Two vacuum-jacketed nitrogen pipes run across the front of a chamber door. Each is steadied by one stay, and this part sits between the stay and the pipe's thin jacket.

- The jacket is stainless tube, 160 mm outside and 3 mm thick, at room temperature. It holds a vacuum and must stay tight. Its end is open until the next length of pipe goes on.
- The stay is a stainless plate 10 mm thick, square to the pipe. It comes from one side only, is 120 mm high and is hollowed to a radius of 85 mm, so it grips about a quarter of the round.
- The door's rib lies 130 mm from the pipe's axis.
- Pull on the stay: at 3 bar the coupling of 70 mm bore pushes with 1.15 kN. Its lever is 2875 mm against the stay's 1470, which makes 2.3 kN. A share of the pipe's weight comes on top.
- Two pieces a year, used indoors.

Welded straight to the jacket, the stay would pull on a 3 mm vacuum wall along a short arc. The sleeve puts thicker metal under that weld and passes the force on over a longer seam.

On an outside diameter of 170 the stay touches an arc of some 133 mm, so the pull of 2.3 kN makes 17 N per mm there. The sleeve's two end seams run right round the jacket, 2 x π x 160 = 1005 mm, and carry about 2.3 N per mm.

The wall is 4.75 mm, so stay and sleeve can be joined without burning into the jacket. The length of 180 leaves 85 on each side of the stay and keeps the end seams away from its weld. Outside, 45 mm stay free to the door's rib.

A closed ring goes on from the jacket's open end, so it needs no lengthwise seam. A bore of 160, the jacket's own size, would leave no play to slide it on, so it is bored to 0.5 over the jacket's largest measured diameter: 160.5 on a true tube, which leaves the wall of 4.75. It is 304L, to weld to jacket and stay. The piece is sawn from thick-walled tube, turned to size and passivated after welding.

The two end seams shut in the air between sleeve and jacket, which would blow through the last of the weld as it heats. A hole of 3 mm through the sleeve's wall lets it out. It lies midway between the stay and one end, on the side away from the door, and is drilled before the sleeve goes on. It stays open for the jacket's leak test, and is taped over for passivating.

The model, in build123d:

```python
"""Jacket sleeve."""

import math
from build123d import *

SLEEVE_D, SLEEVE_WALL, SLEEVE_X = 170, 4.75, (-1030, -1210)  # bored 0.5 over the jacket's 160, to slide on
SLEEVE_VENT = 3  # lets the air out from under the sleeve as its ends are welded
STAINLESS = "stainless steel 304L"
BRIGHT = "stainless"
X, Y, Z = Vector(1, 0, 0), Vector(0, 1, 0), Vector(0, 0, 1)
STANDING = (Align.CENTER, Align.CENTER, Align.MIN)
PIECES = {}


def listed(entry):
    def note(make):
        folder = make.__name__.removeprefix("make_")
        PIECES[folder.replace("_", " ").capitalize()] = entry if "bought" in entry else {"folder": folder, **entry}
        return make

    return note


def made(material, finish, **more):
    return listed({"material": material, "finish": finish, **more})


def at(origin, z=Z, x=None):
    """The place of a piece whose own z and x point these ways."""
    z = Vector(z).normalized()
    return Location(Plane(origin, x_dir=x or (X if abs(z.X) < 1e-9 else Y if abs(z.Y) < 1e-9 else Z), z_dir=z))


def rect(x0, x1, y0, y1, *r):
    return [(x0, y0, *r), (x1, y0, *r), (x1, y1, *r), (x0, y1, *r)]


def outline(points, cuts=(), holes=()):
    """A sketch through corners (x, y), (x, y, radius) or (x, y, -chamfer), less cut-outs and holes (x, y, d)."""
    with BuildSketch() as sketch:
        Polygon(*[p[:2] for p in points], align=None)
        for x, y, r in (p for p in points if len(p) == 3):
            (fillet if r > 0 else chamfer)(sketch.vertices().sort_by_distance((x, y, 0))[0], abs(r))
        if cuts:
            add([outline(cut) for cut in cuts], mode=Mode.SUBTRACT)
        for d in {h[2] for h in holes}:
            with Locations(*[h[:2] for h in holes if h[2] == d]):
                Circle(d / 2, mode=Mode.SUBTRACT)
    return sketch.sketch


def turn(profile, mode=Mode.ADD):
    """Revolves corners (diameter, z) about z."""
    revolve(Plane.XZ * outline([(d / 2, *rest) for d, *rest in profile]), Axis.Z, mode=mode)


def boss(starts, way, d, length, mode=Mode.ADD):
    with Locations(*[at(p, way) for p in starts]):
        Cylinder(d / 2, length, align=STANDING, mode=mode)


def drill(starts, way, d, deep):
    boss(starts, way, d, deep, Mode.SUBTRACT)


def branch_hole(d):
    """The next stock drill."""
    return math.ceil(2 * d) / 2


def tube(d, wall, length, taps=()):
    """A tube along z; taps (z, way, d) are holes for branches."""
    with BuildPart() as piece:
        turn(rect(d - 2 * wall, d, 0, length))
        for z, way, size in taps:
            drill([(0, 0, z)], way, branch_hole(size), d)
    return piece.part


@made(STAINLESS, BRIGHT)
def make_jacket_sleeve():
    length = SLEEVE_X[0] - SLEEVE_X[1]
    return tube(SLEEVE_D, SLEEVE_WALL, length, [(length / 4, -X, SLEEVE_VENT)])


result = make_jacket_sleeve()
```
